Driving wheel for a pupil-built robot; 4,000 a year. Pupils also fix plastic brick parts to its face, so it needs 4.8 mm holes at 8 mm pitch and a 7.8 mm thickness there.

Measured along the axle from the chassis side's outer face, outward positive, in mm:
- Motor shaft: 5.4 diameter, flats 3.7 apart, tip at +7.0, with a 1.8 hole in its end for a 2.3 × 8 screw (head 5.4 × 1.6).
- Gearbox collar: 7.2 diameter, ends at −1.2. The chassis has an 11 hole round the shaft.
- Motor screw heads stand out to +2.4 and reach 25.1 from the axle.
- Tyre: middle at +8.1; its channel is moulded 57.6 in diameter and 7.8 wide, and must be stretched by 1 on the diameter.

Loads: 0.08 N m when stalled, 57 N radially when someone leans on the robot. The screw head must not stand proud.

The many holes and the volume point to injection moulding, and ABS is stiff and tough enough. The tyre's stretch gives a 58.6 mm rim. It tapers both ways from its middle, where the mould parts.

The back stands 4.2 mm from the chassis, 1.8 mm clear of the screw heads. A hub reaches 5 mm further in, into the chassis hole, and stops 0.4 mm short of the collar. That gives 7.8 mm of grip on the shaft. At stall, 80 N mm over a couple arm of about 2.6 mm is 31 N on 15 mm² of flat, or 2 MPa.

The shaft's tip meets a 1.6 mm floor, and the screw clamps it from a 7 mm recess, its head below the face.

Twenty-four holes sit in tubes of 7.6 mm. Pockets 3 mm deep on both faces leave a 1.8 mm web, so no thick lump sinks. In a plain hole a snap pin's collar stands proud. Only 6.9 mm of the pin then enters the 7.8 mm hole: its lips stay squeezed inside, and friction alone holds a brick part on the turning wheel. So each hole has a counterbore 6 mm wide and 0.9 mm deep at both ends, which leaves 0.8 mm of tube wall round it. The collar sinks into the one at the face, and the lips spring out into the one at the back.

The part in build123d (millimetres):

```python
"""Wheel. Its back lies on z = 0, its face looks to +z."""

import math
from build123d import *

DRAFT, BORE_DRAFT = 1, 1.5
UP = (Align.CENTER, Align.CENTER, Align.MIN)
DOWN = (Align.CENTER, Align.CENTER, Align.MAX)
PITCH = 8
MODULE = 7.8
BRICK_HOLE = 4.8
BRICK_CBORE, BRICK_CBORE_H = 6, 0.9  # for a snap pin's collar at one end and its lips at the other
SHEET = 2
CHASSIS_W = 90
RIM_D = 58.6
RIM_WALL = 1.9
WHEEL_BACK = 49.2
WHEEL_TUBE, WHEEL_RIB, WHEEL_WEB = 7.6, 3, 1.8
WHEEL_CELLS = [(i, j) for i in range(-3, 4) for j in range(-3, 4) if 0 < abs(i) + abs(j) <= 3]
ARC_AT, ARC_R, ARC_W = 43.5, 23.4, 1.4  # four curved ribs
WHEEL_HUB_D, WHEEL_HUB_L, WHEEL_SEAT, WHEEL_CBORE, WHEEL_SCREW_HOLE = 8.6, 5, 4.4, 7, 2.6
SHAFT_D, SHAFT_FLAT, SHAFT_OUT, SHAFT_FIT = 5.4, 3.7, 9, 0.1


def lean(height, angle=DRAFT):
    return height * math.tan(math.radians(angle))


def bore(d, depth, angle=BORE_DRAFT):
    """A drafted hole that widens from the current places along their z."""
    Cone(d / 2, d / 2 + lean(depth, angle), depth, align=UP, mode=Mode.SUBTRACT)


depth, floor = (MODULE - WHEEL_WEB) / 2, CHASSIS_W / 2 - SHEET + SHAFT_OUT - WHEEL_BACK
with BuildSketch() as pockets:
    Circle(RIM_D / 2 - RIM_WALL)
    with Locations(*[(i * PITCH, j * PITCH) for i, j in WHEEL_CELLS]):
        Circle(WHEEL_TUBE / 2, mode=Mode.SUBTRACT)
    Circle(WHEEL_HUB_D / 2 + 0.2, mode=Mode.SUBTRACT)
    for turn in (0, 90):
        with Locations(*[Rot(0, 0, turn) * Pos((i + 0.5) * PITCH, j * PITCH) for i in range(-3, 3) for j in range(-2, 3) if abs(i + 0.5) + abs(j) < 3]):
            Rectangle(PITCH, WHEEL_RIB, mode=Mode.SUBTRACT)
    with BuildSketch(mode=Mode.SUBTRACT):
        with PolarLocations(ARC_AT, 4, 45):
            Circle(ARC_R + ARC_W / 2)
            Circle(ARC_R - ARC_W / 2, mode=Mode.SUBTRACT)
faces = [f if f.area < 15 else offset(offset(f, -0.6), 0.6).face() for f in pockets.faces() if f.area > 2]
with BuildPart() as wheel:
    with BuildSketch(Plane.XZ):
        edge = RIM_D / 2 - lean(MODULE / 2)
        Polygon((0, -WHEEL_HUB_L), (WHEEL_HUB_D / 2 - lean(WHEEL_HUB_L), -WHEEL_HUB_L), (WHEEL_HUB_D / 2, 0), (edge, 0), (RIM_D / 2, MODULE / 2), (edge, MODULE), (0, MODULE), align=None)
    revolve(axis=Axis.Z)
    extrude(faces, depth, dir=(0, 0, 1), taper=DRAFT, mode=Mode.SUBTRACT)
    extrude([Pos(0, 0, MODULE) * f for f in faces], depth, dir=(0, 0, -1), taper=DRAFT, mode=Mode.SUBTRACT)
    with Locations(*[Location((i * PITCH, j * PITCH, MODULE / 2), (turn, 0, 0)) for i, j in WHEEL_CELLS for turn in (0, 180)]):
        bore(BRICK_HOLE, MODULE / 2)
        with Locations((0, 0, MODULE / 2 - BRICK_CBORE_H)):
            bore(BRICK_CBORE - 2 * lean(BRICK_CBORE_H, BORE_DRAFT), BRICK_CBORE_H)
    with BuildSketch(Plane.XY.offset(floor)):  # for the TT gearmotor's shaft, 5.4 with flats 3.7 apart
        Circle((SHAFT_D + SHAFT_FIT) / 2)
        Rectangle(SHAFT_FLAT + SHAFT_FIT, 2 * SHAFT_D, mode=Mode.INTERSECT)
    extrude(amount=-floor - WHEEL_HUB_L, taper=-0.6 * DRAFT, mode=Mode.SUBTRACT)
    chamfer(wheel.faces().sort_by(Axis.Z)[0].inner_wires()[0].edges(), 0.3)
    with Locations((0, 0, WHEEL_SEAT)):
        Cone(WHEEL_CBORE / 2 - lean(MODULE - WHEEL_SEAT, 3), WHEEL_CBORE / 2, MODULE - WHEEL_SEAT, align=UP, mode=Mode.SUBTRACT)
        Cylinder(WHEEL_SCREW_HOLE / 2, WHEEL_SEAT, align=DOWN, mode=Mode.SUBTRACT)

result = wheel.part
```
